When a buoy's 20 kg hood is lowered, a plug on it must find a socket on the deck unseen; this part holds the plug. The datum is the socket's centre on the deck's top, with x outward. The socket's top is 34 mm up. The plug's seat is 40 mm up, it has two M4 fixing points at y = ±40, and its 20 x 48 mm nose points down and floats 3 mm each way. The hood's floor, 10 mm polyethylene, has its top 3.5 mm up and begins at x = 38; it is free for two M6 screws at x = 66, y = ±14. At worst the hood's whole weight, 200 N, rests on the plug. The air is damp and salty, and 20 are made a year.

The plug sits 36.5 mm above the hood's floor and inward of its edge, so the part is a Z: foot, riser, arm. One strip of 5052, 100 mm wide, is laser-cut and bent twice.

Between socket top and plug seat there are 6 mm. Sheet of 4 mm fills most of that and leaves a 2 mm gap, so the bracket never lands on the socket. With 200 N at the plug, the foot bends most at its screws, 66 mm away: 13.2 N m on 87 x 4 mm, or 57 MPa, under a third of yield.

The window is 28 x 56 mm: the nose's own size, its 3 mm of float, and 1 mm to spare all round. Two 4 mm holes beside it take pressed-in studs for the plug. The riser's inner face stands at x = 41, just on the floor, which keeps the arm short.

CAD program (build123d, mm):

```python
"""Dock bracket. A Z in the dock's frame: its foot on the hood's floor, its arm over the socket."""

from build123d import *

CLEAR = {2.5: 2.7, 3: 3.4, 4: 4.5, 5: 5.5, 6: 6.6, 8: 9}  # clearance holes
GASKET_GAP = 4
KEEL_H = 200
KEEL_Z = 162  # the mooring gear hangs under the keel's foot
HULL_H = 315
HULL_Z = KEEL_Z + KEEL_H
HOOD_Z = HULL_Z + HULL_H
FLANGE_TOP = HOOD_Z
ALU_T = 2.5
DECK_Z = FLANGE_TOP + GASKET_GAP
DECK_TOP = DECK_Z + ALU_T
STUD_D = 4
DOCK_PITCH = 80
DOCK_SOCKET_H = 34
DOCK_NOSE = (20, 48)
DOCK_FLOAT = 3
DOCK_GAP = 2  # between socket and bracket
DOCK_T, DOCK_BEND_R, DOCK_W = 4, 4, 100  # the plug's bracket
DOCK_REACH, DOCK_RISER, DOCK_FOOT = -24, 41, 80  # along x: the arm's tip, the riser's inner face, the foot's end
DOCK_SCREWS = [(66, y) for y in (-14, 14)]  # between two of the hood's screws, where its floor is held flat
DOCK_ARM_Z = DOCK_SOCKET_H + DOCK_GAP
DOCK_WINDOW = tuple(size + 2 * DOCK_FLOAT + 2 for size in DOCK_NOSE)
HOOD_FLOOR_T = 10
SIDE_Z = HOOD_Z + HOOD_FLOOR_T
DOCK_FOOT_Z = SIDE_Z - DECK_TOP
DOCK_STUDS = [(0, -DOCK_PITCH / 2), (0, DOCK_PITCH / 2)]

t, x, foot, arm = DOCK_T, DOCK_RISER, DOCK_FOOT_Z, DOCK_ARM_Z
with BuildPart() as bracket:
    with BuildSketch(Plane.XZ) as profile:
        Polygon((x, foot), (DOCK_FOOT, foot), (DOCK_FOOT, foot + t), (x + t, foot + t), (x + t, arm + t), (DOCK_REACH, arm + t), (DOCK_REACH, arm), (x, arm), align=None)
        for corner, radius in (((x + t, foot + t), DOCK_BEND_R), ((x, arm), DOCK_BEND_R), ((x, foot), DOCK_BEND_R + t), ((x + t, arm + t), DOCK_BEND_R + t)):
            fillet(profile.vertices().sort_by_distance(corner)[0], radius)
    extrude(amount=DOCK_W / 2, both=True)
    with BuildSketch():
        RectangleRounded(*DOCK_WINDOW, DOCK_FLOAT)
        with Locations(*DOCK_STUDS):
            Circle(STUD_D / 2)
        with Locations(*DOCK_SCREWS):
            Circle(CLEAR[6] / 2)
    extrude(amount=arm + t, mode=Mode.SUBTRACT)

result = bracket.part
```
